- Holds the battery of a walking robot against the upright web of its pelvis.
- Pack: 80 wide, 136 high, 84 mm deep, edges rounded 3 mm, 1.5 kg.
- A 3 mm foam pad lies between web and pack. It should be squeezed by about 30%, so that the pack can't rattle.
- The web has four M4 threads, 11 mm each side of the pack's centreline and 80 mm above and below its middle. Button heads are 7.6 mm across.
- A cover's inner wall stands 95 mm behind the web.
- Hard landings double the pack's weight, to about 30 N.
- The pack must come out with a hex key.
- Indoors, dry; 10 a year.

The strap has to hold the pack up and also press it onto its foam. A hat section does both: it passes over the back of the pack, with a leg above and one below.

Its inside is 136 mm wide and 86.1 deep. Pack and loose pad need 87, so the pad gives up 0.9 mm, the 30% asked for. Outside it is 88.6 mm deep, which leaves 6 mm to the cover.

I laser-cut it from 2.5 mm 5052-H32, which takes the four bends at 2.5 mm inside radius. That is tighter than the pack's 3 mm edges, so the pack seats fully. At 40 mm width, one leg alone carrying 30 N at 44 mm from the web sees 1,320 / 41.7 = 32 MPa, well below yield.

The feet are 18 mm long. With the holes 6 mm from their ends, the screw heads sit clear of the bends.

CAD program (OpenSCAD, mm):

```openscad
// Battery strap. A hat section; z = 0 is the pelvis's web with the pack at -Z, and Y runs up the pack from its middle.

$fn = 96;

CLEAR_4 = 4.5;
BATTERY = [80, 136, 84];
BATTERY_GAP = 2.1;
STRAP_W = 40;
STRAP_T = 2.5;
STRAP_R = 2.5;
STRAP_FLANGE = 18;
STRAP_PITCH = 22;
STRAP_SCREWS = [for (x = [-1, 1], y = [-1, 1])
    [x * STRAP_PITCH / 2, y * (BATTERY[1] / 2 + STRAP_FLANGE - 6)]];

half = BATTERY[1] / 2;
deep = BATTERY[2] + BATTERY_GAP;
t = STRAP_T;
eps = 0.1;
margin = 20;  // how far the inside runs past the strap's ends and top

module drill(spots, d, z0, z1) {
    for (p = spots)
        translate([p[0], p[1], min(z0, z1) - eps])
            cylinder(d = d, h = abs(z1 - z0) + 2 * eps);
}

// The space that the sheet wraps: the pack's pocket, open to the space above the flanges
module inside() {
    end = half + STRAP_FLANGE + margin;
    offset(r = STRAP_R) offset(delta = -STRAP_R)
        offset(r = -(STRAP_R + t)) offset(delta = STRAP_R + t)
            polygon([
                [end, margin], [end, 0], [half, 0], [half, -deep],
                [-half, -deep], [-half, 0], [-end, 0], [-end, margin]
            ]);
}

module hat() {
    intersection() {
        difference() {
            offset(delta = t) inside();
            inside();
        }
        // Trims the flanges to length
        translate([-half - STRAP_FLANGE, -deep - t - 1])
            square([2 * (half + STRAP_FLANGE), deep + t + 2]);
    }
}

difference() {
    // Extrudes along X; the section's x and y are the piece's Y and Z
    rotate([90, 0, 90])
        linear_extrude(height = STRAP_W, center = true)
            hat();
    drill(STRAP_SCREWS, CLEAR_4, 0, -t);
}
```
